Design the cover that closes one elbow bearing of a robot arm while a shaft sleeve passes out through it.

Datum is the arm's machined outer face, 162 mm across, with six M6 threads 17 mm deep on a 130 mm circle.

1. Inward: a 110 mm bore. The bearing's outer ring ends 17 mm below the face. Shims of about 1 mm, 90 to 110 mm across, go between ring and cover to set the bearing.
2. The bearing pushes outward with up to 20 kN.
3. A sleeve 60 mm across turns through the middle. Its foot, inside, is 78 mm across and ends 9 mm below the face. Grease must stay in and wet glaze dust out.
4. Outward: a swinging crank passes 21 mm above the face.
5. Quantity: 200 a year.

This cover is part of the bearing: its spigot holds the outer ring. The spigot is 16 mm long, which leaves the 1 mm for shims, and 109.9 mm across, so it enters the bore freely. Its end is a ring from 96 mm outward and presses on the shims without touching the rollers.

The 20 kN goes through the flange into six M6 screws, 3.3 kN each, well below their tightening force. The flange is 148 mm across and 12 mm thick. The screw heads are sunk 6 mm, so nothing stands above the flange and the crank clears it by 9 mm.

A 72 mm bore takes a 60 x 72 x 8 lip seal, pressed in from inside against a lip. The lip's 64 mm hole leaves 2 mm around the sleeve and keeps coarse splashes off the seal. The single lip of a type A would hold the grease but let fine wet dust work in, so the seal is a type AS, whose second lip faces outward and keeps the dust off the first. It fits the same bore, and goes in with grease between its lips. Liquid gasket under the flange closes the way round the spigot.

I turn it from a sawn slug of C45, drill it and paint it, but for the spigot, the bores and the flange's underside: a coat of paint would use up the spigot's 0.1 mm of play.

CAD program (FreeCAD, mm):

```python
"""Open elbow cover."""

import math
import FreeCAD as App
import Part
from FreeCAD import Vector


def polar(centre, radius, angle):
    return centre[0] + radius * math.cos(math.radians(angle)), centre[1] + radius * math.sin(math.radians(angle))


def ring(z, count, circle, start=0):
    """Places evenly spaced on a bolt circle."""
    return [Vector(*polar((0, 0), circle / 2, start + 360 * k / count), z) for k in range(count)]


LEAD_IN = 0.8
FIT = 0.02
CLEAR = {3: 3.4, 4: 4.5, 5: 5.5, 6: 6.6, 8: 9, 10: 11, 12: 13.5, 16: 17.5, 20: 22}
ELBOW_BEARING = (70, 110, 25, 19)
PIVOT_SEAL = (60, 72, 8)  # type AS, its dust lip outward
SHIM = 1
FORK_FACE = 175
ELBOW_CONE = 133
COVER_D, COVER_FLANGE, COVER_SCREWS = 148, 12, (6, 130, 6)


def turned(profile):
    """A solid of revolution about z, from (radius, z) corners."""
    points = [Vector(r, 0, z) for r, z in profile]
    face = Part.Face(Part.makePolygon(points + points[:1]))
    return face.revolve(Vector(0, 0, 0), Vector(0, 0, 1), 360)


def stepped(steps, low=LEAD_IN, high=LEAD_IN, way=1):
    """(radius, z) corners of (diameter, from, to) steps, with a lead-in at each end and on each step's edge; way is -1 for a bore."""
    corners = []
    for k, (d, a, b) in enumerate(steps):
        below = low if k == 0 else 0.5 * (way * (d - steps[k - 1][0]) > 2)
        above = high if k == len(steps) - 1 else 0.5 * (way * (d - steps[k + 1][0]) > 2)
        corners += [(d / 2 - way * below, a), (d / 2, a + below)] if below else [(d / 2, a)]
        corners += [(d / 2, b - above), (d / 2 - way * above, b)] if above else [(d / 2, b)]
    return corners


def drill(part, places, d, depth):
    """Cuts a pattern of holes in the part."""
    tools = [Part.makeCylinder(d / 2, depth + 1, place - Vector(0, 0, depth)) for place in places]
    return part.cut(Part.makeCompound(tools))


ELBOW_CUP = ELBOW_CONE + ELBOW_BEARING[2]
COVER_SPIGOT, COVER_ROOM = FORK_FACE - ELBOW_CUP - SHIM, (96, -5)
COVER_OUTSIDE = stepped([(ELBOW_BEARING[1] - 5 * FIT, -COVER_SPIGOT, 0), (COVER_D, 0, COVER_FLANGE)], high=2)

inside = stepped([(COVER_ROOM[0], -COVER_SPIGOT, COVER_ROOM[1]), (PIVOT_SEAL[1], COVER_ROOM[1], 5), (64, 5, COVER_FLANGE)], way=-1)
part = turned(COVER_OUTSIDE + inside[::-1])

screws = ring(COVER_FLANGE, *COVER_SCREWS[:2])
part = drill(part, screws, CLEAR[6], COVER_FLANGE + 3)
part = drill(part, screws, 11, 6)  # screw heads

result = part
Part.show(result)
```
